Design the side wall of a timing-belt guard on a conveyor: the rim that closes the space round two pulleys. It comes off together with the guard's front plate whenever the belt is serviced. We make 12 a year.

Positions are in mm from the roller shaft's axis; depths count from the rail's outer face. The front plate is 1.5 mm thick, with its outer face at a depth of 50. Its edge runs straight between four arcs: radius 33.5 about the shaft, and radius 12.5 about points 208 back and 21 up, 208 back and 192 down, and 115 back and 192 down. The rear plate is 0.5 mm smaller all round, and lies from 10 to 11.5 deep.

The pulleys' flanges are 52 mm across. The guard may shift 4 mm either way along the rail when the belt is tensioned, while the roller's pulley stays where it is.

Fingers must not get in from the side. The rim carries only its own weight and knocks from handling.

One strip of 1.5 mm DC01 goes all the way round, so there is a single seam. It is laser-cut, rolled to the front plate's outline, welded to that plate and powder-coated with it.

The strip is 40 mm wide. It reaches from the front plate's outer face, 50 mm from the rail, back to 10 mm, and so covers the rear plate's edge. The 0.5 mm gap there lets the cover slide off but admits no finger.

Inside, the front plate's edge fits against the strip. About the roller shaft the inner radius is 33.5 mm and the pulley's flange 26 mm, which leaves 7.5 mm. After 4 mm of belt adjustment 3.5 mm remains.

The outer radii are 35 mm at the shaft and 14 mm at the three other corners. The ends of the strip meet underneath, where the 0.3 mm seam is out of sight.

The model, in build123d:

```python
"""Guard band. Rolled round the front plate; its seam lies underneath.

The origin lies 167 back from the roller shaft's axis, 153 below it and 10 out from the rail's outer face; x runs forward, y away from the rail and z up.
"""

from math import asin, atan2, cos, sin
from build123d import *

GRID = 30
FOOT_BAR_Z = 113
LEG_Z, LEG_L = FOOT_BAR_Z + GRID / 2, 600
LENGTH = 1500
RAIL_H = 70
AXIS_Z = LEG_Z + LEG_L + RAIL_H / 2
RAIL_TOP = AXIS_Z + RAIL_H / 2
NOSE_X = (LENGTH - RAIL_H) / 2
MOTOR_X = 548
MOTOR_Z = 610
GUARD_DEEP = 40
GUARD_T = 1.5
GUARD_X0 = 493
GUARD_X1 = 600
GUARD_Z0 = 557
GUARD_R = 14
X = Vector(1, 0, 0)
Y = Vector(0, 1, 0)


def block(xs, ys, zs, mode=Mode.ADD):
    with Locations((min(xs), min(ys), min(zs))):
        Box(*(abs(b - a) for a, b in (xs, ys, zs)), align=Align.MIN, mode=mode)


def about(size):
    return -size / 2, size / 2


def from_motor(x, z):
    return x - MOTOR_X, z - MOTOR_Z


def guard_outline(inset=0):
    """Round about the drive shaft, with three small corners about the motor."""
    big, small = RAIL_H / 2 - inset, GUARD_R - inset
    nose = Vector(from_motor(NOSE_X, AXIS_Z))
    top, heel, toe = (Vector(from_motor(*p)) for p in ((GUARD_X0 + GUARD_R, RAIL_TOP - GUARD_R), (GUARD_X0 + GUARD_R, GUARD_Z0 + GUARD_R), (GUARD_X1, GUARD_Z0 + GUARD_R)))
    span = nose - toe
    slope = atan2(span.Y, span.X) - asin((big - small) / span.length)
    out = Vector(sin(slope), -cos(slope))
    with BuildSketch() as outline:
        with BuildLine():
            arcs = [(toe, small, -Y, out), (nose, big, out, Y), (top, small, Y, -X), (heel, small, -X, -Y)]
            for (centre, r, start, end), (following, r2, _, _) in zip(arcs, arcs[1:] + arcs[:1]):
                RadiusArc(centre + start * r, centre + end * r, -r)
                Line(centre + end * r, following + end * r2)
        make_face()
    return Plane.XZ * outline.sketch


with BuildPart() as band:
    extrude(guard_outline(), GUARD_DEEP, dir=Y)
    extrude(guard_outline(GUARD_T), GUARD_DEEP, dir=Y, mode=Mode.SUBTRACT)
    block(about(0.3), (0, GUARD_DEEP), (GUARD_Z0 - MOTOR_Z, 0), Mode.SUBTRACT)

result = band.part
```
